A sanding bench for cabinet shops needs an upright at its right side. It carries a light beam, and whatever lamps and hooks the shop adds later.

Heights are from the floor.
- Two steel angles on the bench hold the upright by one M6 screw each, at 175 and 857 mm. Both screws enter its front face, 15 mm from the side that touches the bench.
- The light beam, about 4 kg, hangs from the same line of the front face: pivot screw M6 at 1051 mm, stay screw M6 at 982 mm. Both heights are adjusted on site.
- A cable clip sits on the rear face at 1020 mm.
- Shops add accessories up to 1800 mm, on any free side, without drilling.
- Keep 100 mm clear above the floor for sweeping.
- Dusty indoor air; dark finish.
- 300 a year.

Everything on this upright must slide to its height, now or years later, so threads at fixed places are no use. A stock slotted profile gives a thread anywhere, through nuts that slide or turn into its slots.

I take the 60 x 60 mm profile in aluminium 6063-T6. It has two slots on each face, 30 mm apart, so each lies 15 mm from an edge. That is the line of the bracket screws and of the beam's pivot and stay. The 8.2 mm slot mouths take M6 nuts, and the rear and outer faces offer the same slots for the clip and for accessories.

The post runs from 150 to 2000 mm, so it is 1850 mm long. Its foot ends 25 mm below the lower screw and clears the broom; its top leaves 200 mm above the highest accessory. Two saw cuts and black anodising finish it. It needs no drilling and no tool of its own.

The model, in CadQuery:

```python
"""Post."""

import cadquery as cq

POST = 60
POST_BOTTOM = 150
POST_TOP = 2000
SLOT_PITCH, SLOT_MOUTH, SLOT_LIP, SLOT_WIDTH, SLOT_DEPTH, POST_CORNER = 30, 8.2, 2.1, 16.5, 9, 2  # 60 x 60 profile of the 30 series, slot 8
POST_CORE = 6.8
POST_HOLLOW = (38, 18)

length = POST_TOP - POST_BOTTOM
base = cq.Workplane("XY", origin=(0, 0, POST_BOTTOM))

mouth, wide, face = SLOT_MOUTH / 2, SLOT_WIDTH / 2, POST / 2
half = [(face, mouth), (face - SLOT_LIP, mouth), (face - SLOT_LIP, wide), (face - SLOT_DEPTH + wide - mouth, wide), (face - SLOT_DEPTH, mouth)]
slot = base.polyline(half + [(x, -y) for x, y in half[::-1]]).close().extrude(length)
hollow = base.rect(*POST_HOLLOW).extrude(length).edges("|Z").fillet(POST_CORNER)

post = (
    base.rect(POST, POST)
    .extrude(length)
    .edges("|Z")
    .fillet(POST_CORNER)
    .faces(">Z")
    .workplane(origin=(0, 0, POST_TOP))
    .rarray(SLOT_PITCH, SLOT_PITCH, 2, 2)
    .hole(POST_CORE)
)
for turn in (0, 90, 180, 270):
    for y in (-SLOT_PITCH / 2, SLOT_PITCH / 2):
        post = post.cut(slot.translate((0, y, 0)).rotate((0, 0, 0), (0, 0, 1), turn))
for turn in (0, 90):
    post = post.cut(hollow.rotate((0, 0, 0), (0, 0, 1), turn))

result = post
```
